- Protects the nose of a 15-way D-sub socket from a plug pushed on askew, by feel.
- Datum: centre of the socket flange's front face.
- Socket: flange 39.2 x 12.5 mm; nose 24.7 x 7.9 mm, standing 6 mm proud; the plug's thin metal shell slides over the nose.
- Fixing: two screw locks, 33.3 mm apart on the long axis, clamp the part against the flange. Their 4-40 studs are 2.85 mm thick. Their hexagons are 5 mm across flats and 5.8 mm tall, and are turned with a nut driver.
- The mated plug's flange rests on the locks and may stand at most 7.1 mm from the socket's.
- Dry cabinet air to 50 °C.
- 200 a year, with no money for a mould.

With no mould to pay for, I print it in PA12 powder, which is tough enough for knocks and needs no supports.

The locks settle the plate. At 5.8 mm tall they leave 1.3 mm under the 7.1 mm limit, so the plate is 1 mm thick and the flanges mate 6.8 mm apart. It copies the flange outline and has 3.4 mm holes for the studs. Its 27 x 10 mm window leaves just over 1 mm all round the nose for the plug's shell.

Two cheeks, 1.25 mm thick, stand along the long sides. They rise 4.2 mm, which keeps them 2.6 mm below the mated plug's flange. They taper from 34 mm at the foot to 20 mm at the crest, and the 10 mm between them leaves room for the nut driver. The crests' corners are rounded to 4 mm. The last 1.8 mm of the nose stays uncovered.

CAD program (CadQuery, mm):

```python
"""Shroud. Guards the socket's nose with two tapered cheeks."""

import cadquery as cq

CLEAR = {3: 3.4, 4: 4.3, 5: 5.5}
DSUB_FLANGE = (39.2, 12.5, 1)
LOCK_SPAN = 33.3
SHROUD_PLATE, SHROUD_HEIGHT, SHROUD_FOOT, SHROUD_CREST = 1, 4.2, 34, 20
SHROUD_WINDOW = (27, 10)  # clears the plug's shell
ABOVE = (True, True, False)

cheeks = (
    cq.Workplane("XZ")
    .polyline([(-SHROUD_FOOT / 2, 0), (SHROUD_FOOT / 2, 0), (SHROUD_CREST / 2, SHROUD_HEIGHT),
               (-SHROUD_CREST / 2, SHROUD_HEIGHT)])
    .close()
    .extrude(DSUB_FLANGE[1] / 2, both=True)
    .edges("|Y and >Z")
    .fillet(4)
    .cut(cq.Workplane("XY").box(SHROUD_FOOT, SHROUD_WINDOW[1], SHROUD_HEIGHT, centered=ABOVE))
)

window = (
    cq.Workplane("XY")
    .box(*SHROUD_WINDOW, SHROUD_PLATE, centered=ABOVE)
    .edges("|Z")
    .fillet(2)
)

plate = (
    cq.Workplane("XY")
    .box(*DSUB_FLANGE[:2], SHROUD_PLATE, centered=ABOVE)
    .edges("|Z")
    .fillet(2.5)
    .cut(window)
    .faces(">Z")
    .workplane(origin=(0, 0, 0))
    .pushPoints([(-LOCK_SPAN / 2, 0), (LOCK_SPAN / 2, 0)])
    .hole(CLEAR[3])
)

result = cheeks.union(plate)
```
